The belt drive of a cantilever arm stands on this part, which bridges the arm's two lower tubes. The tubes are 45 mm wide and 320 mm over their outsides. The drive has a foot 190 × 70 mm with two M10 threads, 76 mm to either side of the middle, and its screws come from below. To tighten the belt, the drive must slide 4 mm either way along the arm from its nominal axis. A lug that backs the tightening screw is welded on toward the arm's tip, its near face 46 mm from that axis. Toward the root, sloping braces leave 45 mm of room. The belt pulls toward the tip with up to 2 kN, 156 mm above the part's top. Forty are made a year.

Two slots are the whole point of this piece, and a laser cuts them together with the outline. It is a flat S235 plate, 320 × 70 × 15 mm, welded across both tubes and painted with the arm.

The slots are 11 mm wide for M10 screws and 8 mm between end centres, which gives the 4 mm either way. They lie 11 mm off the plate's centre line. That puts the front edge 46 mm from the drive's axis, where the lug is welded on, and the rear edge at 24 mm, well clear of the braces.

The belt's pull tries to roll the plate: 2000 N × 0.156 m = 312 N m, half to each tube. In a section of 70 × 15 mm, 156 N m of twist gives about 34 MPa of shear.

The model, in CadQuery:

```python
"""Drive plate."""

import cadquery as cq

CLEAR = {4: 4.5, 5: 5.5, 6: 6.6, 8: 9, 10: 11, 12: 13.5, 16: 17.5}


def grid(xs, ys):
    return [(x, y) for x in xs for y in ys]


def both(size):
    return (-size, size)


ARM_HALF = 160
STAND_PLATE_W = 70
STAND_T = 15
STAND_SCREW_XS = both(76)
STAND_SLOT = 8
DRIVE_PLATE_OFF = 11
DRIVE_PLATE_T = STAND_T


def make_drive_plate():
    """Its slots let the belt be tightened"""
    return (
        cq.Workplane("XY")
        .rect(2 * ARM_HALF, STAND_PLATE_W)
        .extrude(DRIVE_PLATE_T)
        .pushPoints(grid(STAND_SCREW_XS, [DRIVE_PLATE_OFF]))
        .slot2D(STAND_SLOT + CLEAR[10], CLEAR[10], 90)
        .extrude(DRIVE_PLATE_T, combine="cut")
    )


result = make_drive_plate()
```
